Holds a touch panel in a robot's plastic face.

- The panel goes in from the front. Its glass, 180 x 110 mm, rests on the face; its body, 165 x 100 mm, passes a window 166 mm wide.
- Datum: middle of the glass's seat. The wall is 3 mm thick; the panel's back lies 14 mm behind the seat and has two M4 threads, 7 mm deep, at ±60 mm sideways.
- The panel weighs 380 g. It must not rattle when the robot crosses door sills: at least 20 N on each side.
- Wall thickness may vary by 0.3 mm from moulding to moulding, and the glass must never be strained.
- Fitted from behind with a hand tool, and removable for a new panel.
- 2,000 a year.

A rigid clamp would either rattle or strain the glass as the wall varies, so the bracket is itself the spring: 301 spring steel, 0.91 mm thick and 40 mm wide, laser-cut and bent twice.

Its back is 174 mm long and screws to the panel at ±60 mm. Two legs slope forward at 52 degrees and bridge the 11 mm to the wall's inside. Their tips bear at ±97 mm, 14 mm outside the window's edge, and so draw the glass onto its seat.

At 45 degrees the legs would just touch the wall. They are bent 7 degrees further, which is 1.26 mm at the tip. At 0.035 mm per newton that gives about 36 N on each side. A wall 0.3 mm off changes this by 9 N, so a thin one leaves (1.26 - 0.3) / 0.035 = 27 N. With only 5 degrees, or 0.92 mm at the tip, it would leave (0.92 - 0.3) / 0.035 = 18 N and miss the 20 N. With a thin wall and a bend one degree short of the 7, 22 N are still left.

With those 7 degrees and a thick wall, the stress at the screw holes is 45 x 37 / (35.5 x 0.91² / 6) = 340 MPa, low for hard strip. The bend radius is four thicknesses, as such strip cracks on tight bends.

The model, in FreeCAD:

```python
"""Screen bracket. Screwed to the panel's back (z = 0, with z pointing forward); its legs bear inside the face and draw the glass onto its seat. They are drawn free, as they are bent, and so reach 1.26 mm into the wall that they press on."""

import math
import FreeCAD as App
import Part
from FreeCAD import Vector

WALL = 3
CLEAR = {2.9: 3.2, 3: 3.4, 3.5: 4.0, 4: 4.5, 4.2: 4.8, 5: 5.5, 6: 6.6}  # clearance holes
SCREEN_BODY_T = 14
THIN_SHEET = 0.91
SCREEN_BRACKET_L = 174
SCREEN_BRACKET_W = 40
SCREEN_HOLES = 120
SCREEN_BRACKET_FREE = 7  # degrees of bend beyond the 45 at which the legs would just touch the wall
SPRING_BEND = 4  # bend radius of hard strip, in thicknesses


def bend_edges(shape, z):
    """The edges across the strip at height z, where the legs meet the middle."""
    return [e for e in shape.Edges if abs(e.CenterOfMass.z - z) < 1e-3 and abs(e.CenterOfMass.x) > 1]


half, reach = SCREEN_BRACKET_L / 2, SCREEN_BODY_T - WALL
leg, slope = math.hypot(reach, reach), math.radians(45 + SCREEN_BRACKET_FREE)
run, rise = leg * math.cos(slope), leg * math.sin(slope)

near = [(half + run, rise), (half, 0), (-half, 0), (-half - run, rise)]
tip_x = half + run + THIN_SHEET * math.sin(slope)
tip_z = rise - THIN_SHEET * math.cos(slope)
corner_x = half + THIN_SHEET * math.tan(slope / 2)
far = [(-tip_x, tip_z), (-corner_x, -THIN_SHEET), (corner_x, -THIN_SHEET), (tip_x, tip_z)]
points = [Vector(x, -SCREEN_BRACKET_W / 2, z) for x, z in near + far]
section = Part.Face(Part.makePolygon(points + points[:1]))
bracket = section.extrude(Vector(0, SCREEN_BRACKET_W, 0))

inner = SPRING_BEND * THIN_SHEET
bracket = bracket.makeFillet(inner, bend_edges(bracket, 0))
bracket = bracket.makeFillet(inner + THIN_SHEET, bend_edges(bracket, -THIN_SHEET))

for x in (-SCREEN_HOLES / 2, SCREEN_HOLES / 2):
    bracket = bracket.cut(Part.makeCylinder(CLEAR[4] / 2, THIN_SHEET + 2, Vector(x, 0, -THIN_SHEET - 1)))

result = bracket
Part.show(result)
```
